- Needed: 12,000 a year, four for each spraying drone.
- Each arm leaves the body through a socket. This part covers the open joint round the arm and shields it from direct spray.
- Datum: the body's outer face, on the arm's axis.
- The arm is an eight-sided aluminium tube, 35 mm over flats, with 3 mm corner radii. It does not move in the socket.
- The socket's mouth is eight-sided too, about 41 mm over its corners. The body's face leans by 1 degree.
- The next part on the arm, a hose ring, begins 68 mm out from the datum.
- The part goes on over the tube's free end before the arm enters the body. It must stay in place through vibration without a separate fixing.
- Exposed to sun, rain and pesticide mist.

A part that slides over a tube, grips it and follows a slightly leaning face should be elastic. EPDM stands weather and water-based sprays, and pressing it in a simple mould gives the whole shape.

The bore is eight-sided and 34.4 mm over flats, 0.6 mm under the tube, so the collar holds itself by its stretch and cannot turn. The outside is 58 mm, which covers the 41 mm mouth by more than 8 mm all round.

The collar is 11 mm long, which gives the bore a long grip. A ring-shaped recess 4.5 mm deep in the hidden face saves rubber and leaves a 3 mm outer lip towards the body. The outer edge is rounded by 3.5 mm. Forty small flutes run round the rim.

CAD program (CadQuery, mm):

```python
"""Root collar."""

import math
import cadquery as cq

INNER_AF = 35
COLLAR_D, COLLAR_T, COLLAR_FLUTES = 58, 11, 40

r = COLLAR_D / 2
collar = (
    cq.Workplane("XY")
    .polyline([(0, 0), (0, r), (COLLAR_T - 3, r), (COLLAR_T - 3, r - 6), (COLLAR_T, r - 7), (COLLAR_T, 0)])
    .close()
    .revolve(360, (0, 0), (1, 0))
)
collar = collar.edges("%CIRCLE").edges(cq.selectors.RadiusNthSelector(-1)).edges(">X").fillet(3.5)

flutes = (
    cq.Workplane("YZ")
    .polarArray(r + 0.6, 180 / COLLAR_FLUTES, 360, COLLAR_FLUTES)
    .circle(2.4 / 2)
    .extrude(COLLAR_T)
)
groove = (
    cq.Workplane("XY")
    .polyline([(0, 22), (0, r - 3), (4.5, r - 3.5), (4.5, 22.3)])
    .close()
    .revolve(360, (0, 0), (1, 0))
)
octagon = (
    cq.Sketch()
    .regularPolygon((INNER_AF - 0.6) / 2 / math.cos(math.pi / 8), 8, 22.5)
    .vertices()
    .fillet(3)
)
bore = cq.Workplane("YZ").placeSketch(octagon).extrude(COLLAR_T)

result = collar.cut(flutes).cut(groove).cut(bore)
```
